Rain must not get into a drone's nose where its half-kilogram radar is screwed to the roof. The radar's flat metal foot is 70 mm across and stands on a flat plastic wall. Two M4 screws come up through the wall, 24 mm either side of the centre, and a cable gland 17 mm across its corners passes down through it, 10 mm off centre, square to the line of the screws. Design the seal between the two faces, for 20,000 drones a year.

Water could get in at three places: two screw holes and the gland's opening. One flat disc under the whole foot covers all three, where separate rings would be three small parts to misplace. It also gives the radar an even seat on the plastic.

I cut it from EPDM sheet, which lasts outdoors, with a steel-rule die. For a flat shape at this volume that needs no mould. The disc is 66 mm across, so it stays inside the foot's flat and does not curl up at its rounded edge. It is 1.2 mm thick and is drawn down to about 1 mm at the screws. The screw holes are 4.5 mm, and a 20 mm hole clears the gland.

The disc alone does not seal the gland's opening. To press all its 3,070 mm² of solid rubber down by 0.2 mm takes over 2 kN, and the plastic wall bends before two screws can spread such a force. The far side of the opening is 31 mm from either screw, and there the rubber is barely pressed. So once the screws are tight, a bead of neutral-cure silicone goes all round the foot, into the 1 mm gap outside the disc. The gap is 2 mm deep, and the bead fills it and keeps the rain from all three openings. I chose an alkoxy grade, because oxime grades can crack the wall's PC-ABS. The bead needs a day to cure before the nose may get wet, and must be cut through and laid anew whenever the radar comes off. It is laid from a cartridge, so the program draws only the disc.

CAD program (CadQuery, mm):

```python
"""Radar gasket."""

import cadquery as cq

M4_CLEAR = 4.5
GASKET, SQUEEZE = 1, 0.2  # flat rubber seals as fitted, and how much thicker they are made
RADAR_BOLTS = [(-24, 0), (24, 0)]
GLAND_Y = 10

GLAND_HOLE = 20
RADAR_GASKET_D = 66  # leaves a gap 2 mm deep under the foot's edge, for a bead of alkoxy silicone all round

gasket = (
    cq.Workplane("XY")
    .circle(RADAR_GASKET_D / 2)
    .pushPoints(RADAR_BOLTS)
    .circle(M4_CLEAR / 2)
    .pushPoints([(0, GLAND_Y)])
    .circle(GLAND_HOLE / 2)
    .extrude(GASKET + SQUEEZE)
)

result = gasket
```
